When a vacuum pad's rubber cup is pulled, its soft top tries to spread and slip over the 20.5 mm head of the screw inside it; this part must prevent that, with up to 167 N turned outwards. Measured down from the cup's top, the rubber seat is 23.4 mm across and ends at a shoulder 2.5 mm down, where the neck widens to 26 mm, and a groove 22.6 mm across at its bottom lies 1.4 mm down and flares to 23.8 mm at the shoulder. A flat metal face 26 mm across closes onto the top, so the part may not stand above it; fitters push it on wetted and pull it off by hand, among oily panels, and 20,000 are needed a year.

Stiffness matters more here than strength: 167 N turned outwards puts 27 N of tension into the hoop, about 4 MPa over its 6.4 mm² section. Aluminium 6061-T6 does this at 1.4 g, and clear anodising protects it.

The 23 mm bore squeezes the seat by 0.4 mm. A bead closes to 22.3 mm, leaving 0.9 mm a side round the screw's head, so that the thick top should not slip through. Its lead-in is at 37° to the axis for pushing on, and its back at 60° to resist the rubber. A step stops on the shoulder and sets the top level with the cup's, where the metal face covers it from 23 to 26 mm.

At 28 mm outside, the ring overhangs the neck by 1 mm a side for fingertips. It is turned from tube, with each side of the bead cut from its own end.

The model, in build123d:

```python
"""Lock ring. Hoops the cup's top, so that it can't spread and slip off the screw's head; stands on its lower rim."""

import math
from build123d import *

neck_d = 26
ring_d = 28
ring_bore = 23
ring_height = 3
ring_chamfer = 1  # across the top face
ring_chamfer_angle = 30
ring_edge = 0.2  # broken lower edges
collar_height = 2.5  # from the top to the step that stops on the cup's shoulder
neck_play = 0.4  # of the ring's rim round the neck, on the diameter
bead_entry_d = 23.8  # wider than the rubber seat, where the bead's lead-in starts
bead_proud = 0.5  # before its crest is rounded
bead_z = 1.7  # its crest above the ring's rim
bead_back_angle = 60  # to the axis; steep, so that the rubber can't push the ring off
bead_round = 0.3
recess_d = neck_d + neck_play
recess_depth = ring_height - collar_height
ring_chamfer_drop = ring_chamfer * math.tan(math.radians(ring_chamfer_angle))
bead_d = ring_bore - 2 * bead_proud
bead_top = bead_z + bead_proud / math.tan(math.radians(bead_back_angle))


def corner(sketch, d, z):
    """The corner of a half section at diameter d and height z."""
    return sketch.vertices().sort_by_distance((d / 2, z, 0))[0]


def rim(part, d, z):
    """The circular edge of diameter d at height z."""
    circles = part.edges().filter_by(GeomType.CIRCLE)
    return min(circles, key=lambda edge: abs(edge.radius - d / 2) + abs(edge.arc_center.Z - z))


with BuildPart() as ring:
    # Band with a stepped bore, and the bead that snaps into the cup's groove
    with BuildSketch(Plane.XZ) as band:
        Polygon((recess_d / 2, 0), (ring_d / 2, 0), (ring_d / 2, ring_height - ring_chamfer_drop),
                (ring_d / 2 - ring_chamfer, ring_height), (ring_bore / 2, ring_height), (ring_bore / 2, bead_top),
                (bead_d / 2, bead_z), (bead_entry_d / 2, recess_depth), (recess_d / 2, recess_depth), align=None)
        fillet([corner(band, bead_d, bead_z), corner(band, bead_entry_d, recess_depth)], bead_round)
    revolve(axis=Axis.Z)

    # The rim's edges
    chamfer([rim(ring, ring_d, 0), rim(ring, recess_d, 0)], ring_edge)

result = ring.part
```
